This is the main part of a transformer core: three legs rising from a yoke. The datum is the middle of its underside.

A finished coil drops over the centre leg from above. Its bore is 57.7 x 32.15 mm at the narrowest, its outside 60.8 mm wide between the outer legs, its height 47.2 mm. A bar of the same steel then closes the top and is welded on at both sides; to save steel, its sheets should come out of the same strip. Below, the stack is welded to a plate 95.25 mm wide, and no bead may stand out beyond that width. The coil has 1,110 turns on 600 V at 50 Hz. Keep the peak flux under 1.5 T. Core cost matters, at 20,000 stacks a year.

Sheets of 0.5 mm M400-50A are stamped and interlocked in the die, so the stack leaves the press in one piece. The centre leg is 31.75 mm wide, 0.4 mm under the bore, and the stack 57 mm long. With about 54.5 mm of that steel, the flux is 600 / (4.44 x 50 x 1,110 x 0.00173) = 1.41 T.

Each outer leg and the yoke carry half the flux, so they are half as wide, 15.875 mm. The windows are 15.875 x 47.625 mm, which clears the coil by 1.4 mm at each side and 0.4 mm in height. Two windows end to end are 95.25 mm long, exactly one closing bar, so the outline wastes almost nothing.

Notches 0.5 mm deep at the top and bottom of each side keep the weld beads within the width. They are stamped open, 0.5 mm deep over their whole height: 3 mm at the bottom and 3.5 mm at the top. Sheets stamped to the outline of the finished beads, which reach the full 95.25 mm, would leave the welds no room, and the beads would stand out. Beside a notch the outer leg is 15.375 mm wide and its flux 1.41 x 15.875 / 15.375 = 1.46 T, still under 1.5 T. The top seam is 7 mm wide and lies half on the closing bar, so the bar's designer is asked for the same notch, 0.5 mm deep and 3.5 mm high, at both its lower corners. There are two 5 mm holes in the lower corners.

The model, in FreeCAD:

```python
"""E stack as stamped, with open notches for the weld beads."""

import FreeCAD as App
import Part
from FreeCAD import Vector

UNIT = 25.4 * 5 / 8
CORE_W, E_H, STACK = 6 * UNIT, 4 * UNIT, 57
CORE_HOLE, BOLT_SPAN = 5, 5 * UNIT
# Open notches in the sides: heights at the base and at the closing bar's seam, and depth
BASE_NOTCH, SEAM_NOTCH, NOTCH_DEPTH = 3, 3.5, 0.5

# Half of the E, from the middle of the centre leg to the welded side
outline = [
    (CORE_W / 2 - NOTCH_DEPTH, 0),
    (CORE_W / 2 - NOTCH_DEPTH, BASE_NOTCH),
    (CORE_W / 2, BASE_NOTCH),
    (CORE_W / 2, E_H - SEAM_NOTCH),
    (CORE_W / 2 - NOTCH_DEPTH, E_H - SEAM_NOTCH),
    (CORE_W / 2 - NOTCH_DEPTH, E_H),
    (2 * UNIT, E_H),
    (2 * UNIT, UNIT),
    (UNIT, UNIT),
    (UNIT, E_H),
    (0, E_H),
    (0, 0),
    (CORE_W / 2 - NOTCH_DEPTH, 0),
]
profile = Part.Face(Part.makePolygon([Vector(-STACK / 2, y, z) for y, z in outline]))
half = profile.extrude(Vector(STACK, 0, 0))

hole = Part.makeCylinder(
    CORE_HOLE / 2, STACK + 2, Vector(-STACK / 2 - 1, BOLT_SPAN / 2, UNIT / 2), Vector(1, 0, 0)
)
half = half.cut(hole)

stack = half.fuse(half.mirror(Vector(0, 0, 0), Vector(0, 1, 0))).removeSplitter()

result = stack
Part.show(result)
```
